A robot's base axis turns a little more than a full turn, so its end stop has to travel: a pin on the turning part pushes a sliding block from one buffer to the other. Design the block. Heights are from the track it slides on.

- Rails on both sides leave 73 mm of width up to 65.5 mm high, and 57 mm above that. They are 86 mm high, 196 mm long and greased.
- Buffers, 80 mm round with their middle 58 mm high, face each other 232 mm apart. The block must move 71 mm each way. At full blow a buffer gives by up to 50 mm, half its length, and the block follows it.
- It carries a pressed-in pin, 40 mm thick and 100 mm long. The turning pin, also 40 mm, hangs down to 103 mm; the dish above it lies at 145 mm.
- Blow: 130 kN between the pins, at about 121 mm height.
- 300 a year.

The blow lands 63 mm above the buffer's middle, so it tries to tip the block with 130 × 0.063 = 8.2 kN m. The rails have to hold it down. I mill the block with shoulders, 72 mm wide and 65 high, that run under the rails' lips, and a 56 mm neck between the lips. That leaves 0.5 mm of play all round.

At full blow the block has followed the buffer to 71 + 50 = 121 mm from the middle. Its rear end is then at 76 mm and the rails end at 98, so only 22 mm of each shoulder is still under its lip, 7.5 mm wide. The block tips about its front edge, 79 mm from the middle of that strip, so the lips hold it with 8.2 / 0.079 = 104 kN. On 2 × 7.5 × 22 = 330 mm² that is 315 MPa on average and, as the block tilts, about 600 at the rear end. C45 of this thickness yields at 300 to 370 MPa, so in C45 a full blow crushes the shoulders' rear ends and the lips above them. Block and rails must be of 42CrMo4 instead, quenched and tempered, which yields at about 650.

The length of 90 mm is what the buffers leave: 232 − 2 × 71.

At 97 mm the top stands clear of the rails and 6 mm below the turning pin. The pin's hole is reamed 58 mm deep, so 42 mm of pin stands out and overlaps the other by 36. At the hole's mouth the pressure reaches 130,000 / (40 × 58) × 6.5 = 360 MPa. That spot and the shoulders' rear ends are worked hardest, and both are still to be tested in 42CrMo4. The hole has 25 mm of steel behind it in the direction of the blow. Zinc keeps off rust.

The part in CadQuery (millimetres):

```python
"""Stop slider."""

import math
import cadquery as cq

POINT = math.tan(math.radians(31))  # a 118 degree drill point, per mm of radius

STOP_SLIDER = (72, 90, 97)
STOP_NECK = 56
STOP_SHOULDER = 65
STOP_PIN_D = 40
STOP_PIN_IN = 58

length, width, height = STOP_SLIDER
pin_r = STOP_PIN_D / 2
drill_r = (STOP_PIN_D - 0.3) / 2  # the drill that goes before the reamer

pin_hole = (
    cq.Workplane("XZ", origin=(0, 0, height))
    .polyline([
        (0, 0),
        (pin_r, 0),
        (pin_r, -STOP_PIN_IN),
        (drill_r, -STOP_PIN_IN),
        (0, -STOP_PIN_IN - POINT * drill_r),
    ])
    .close()
    .revolve(360, (0, 0, 0), (0, 1, 0))
)

result = (
    cq.Workplane("XY")
    .rect(length, width)
    .extrude(STOP_SHOULDER)
    .faces(">Z")
    .workplane()
    .rect(STOP_NECK, width)
    .extrude(height - STOP_SHOULDER)
    .cut(pin_hole)
)
```
